A drone's spray tank rests in its frame by weight. Two clips, one at each end, stop it from jumping out, and come off when the tank is washed.

Measured in mm from the line between the clip's two fixing points, on the surface it stands on, tank toward -x:
- M4 threads in that surface at y ±13;
- the tank's ledge begins at x -13, its top is 25 high, its edges are rounded by 6, and it is at least 64 wide;
- at one end, an electronics box begins at x 11, and a cable grommet on each side begins at y ±23.5;
- the full tank, 18 kg, may be thrown upward with 1 g; its centre lies nearer one end, so one clip takes up to 103 N;
- spray, fertiliser and daily washing.

One design should serve both ends. Yearly need: 1,000.

The clip has to reach up 25 mm and over a ledge, which a strip with two bends does. It is cut by laser from 2 mm 5052 sheet, which takes a 2 mm bend radius without cracking, then anodised.

The upright's inner face stands 2 mm clear of the ledge, to allow for the spread of a plastic tank. The lip lies 25 mm up and overlaps the ledge by 7 mm, just past its rounded edge. The foot ends 8 mm behind the screws, 3 mm short of the electronics box.

Width comes from the load. If the tank pushes at the lip's very tip, 103 N acts 20 mm from the screw line: 2.06 N m. A 44 mm strip less two 4.5 mm holes has 23.3 mm³ there, which gives 88 MPa, well under the sheet's yield. The strip also passes between the two cable grommets, 1.5 mm clear of each. Two screws, 26 mm apart, also keep the clip from turning.

CAD program (build123d, mm):

```python
"""Tank clip. Reaches over one of the tank's ledges, which lies toward -x."""

from build123d import *

PLATE = 2
CLIP_H = 25
CLIP_HEEL = -10
CLIP_SCREW = 13
BEND_R = 2
CLEAR = {3: 3.4, 4: 4.5, 5: 5.5}


def both(points):
    """The points and their mirror images across the x axis."""
    return [(x, s * y) for x, y in points for s in ((-1, 1) if y else (1,))]


def folded(line, t, plane, radius=BEND_R):
    """The section of a bent strip, t thick, about its middle line."""
    with BuildSketch() as strip:
        with BuildLine():
            FilletPolyline(*line, radius=radius + t / 2)
        trace(line_width=t)
    return plane * strip.sketch


top = CLIP_H + PLATE / 2
with BuildPart() as clip:
    extrude(folded([(8, PLATE / 2), (CLIP_HEEL, PLATE / 2), (CLIP_HEEL, top), (2 * CLIP_HEEL, top)], PLATE, Plane.XZ), 22, both=True)
    with Locations(*both([(0, CLIP_SCREW)])):
        Hole(CLEAR[4] / 2)

result = clip.part
```
